The forks of a pallet stacker are channels folded from 6 mm steel sheet, open below. Alone they are too weak, so each gets a stiffener along the inside of both side walls. Lengths run from the heel, depths from the fork's top.

- Channel: 170 mm wide and 60 deep outside, inner bend radius 10.
- The side walls keep their full depth to 850, then taper to 26 deep at 980, where a separate tip piece begins.
- The stiffener butts against a thick carriage plate at the heel.
- Each fork carries 6.9 kN at 600 from the heel.
- Lowered, the fork drops over a leg 120 wide; leave 3 or more free on each side.
- Nothing may stand out below the side walls.

Yearly need: 1,200.

At the heel the fork sees 6.9 kN × 600 = 4.1 kN·m. The folded channel alone would reach about 360 MPa at its lower edge, which is yield for S355. A 15 mm bar along each wall brings that to about 130 MPa. Two of them leave 128 mm for the 120 mm leg, 4 mm a side.

The bar is cut by laser from S355 plate, so the taper costs nothing extra. Its top edge lies 16 mm below the fork's top: 6 mm of sheet and 10 mm of bend radius. Higher up, a square edge would foul the bend and the bar wouldn't lie flat against the wall.

The lower edge follows the wall, 60 mm deep as far as 850 mm, then rising to 26 mm at 980. There the bar is still 10 mm high, enough to weld to the tip piece. The heel end is square, for a weld to the carriage plate.

The model, in build123d:

```python
"""Fork bar."""

import math
from build123d import *

HEAVY = 20
SKIN = 6
FORK_H = 60
FORK_BEND = 10
FORK_TAPER, FORK_SIDE_END, FORK_TIP_H = -850, -980, SKIN + HEAVY
BAR_T, BAR_TOP = 15, -SKIN - FORK_BEND  # stiffeners inside the forks


def tan(degrees):
    return math.tan(math.radians(degrees))


def outline(corners):
    """A face with these corners, each rounded by its radius."""
    points, arcs = [Vector(*c[:2]) for c in corners], []
    for k, (p, corner) in enumerate(zip(points, corners)):
        come, go = (p - points[k - 1]).normalized(), (points[(k + 1) % len(points)] - p).normalized()
        reach = corner[2] * tan(come.get_angle(go) / 2) if len(corner) > 2 else 0
        arcs.append((p - come * reach, come, p + go * reach))
    edges = []
    for (start, way, end), (following, _, _) in zip(arcs, arcs[1:] + arcs[:1]):
        if (end - start).length > 1e-6:
            edges.append(Edge.make_tangent_arc(start, way, end))
        edges.append(Edge.make_line(end, following))
    face = Face(Wire(edges))
    return face if face.normal_at().Z > 0 else -face


with BuildPart() as bar:
    extrude(outline([(0, BAR_TOP), (FORK_SIDE_END, BAR_TOP), (FORK_SIDE_END, -FORK_TIP_H), (FORK_TAPER, -FORK_H), (0, -FORK_H)]), BAR_T)

result = bar.part
```
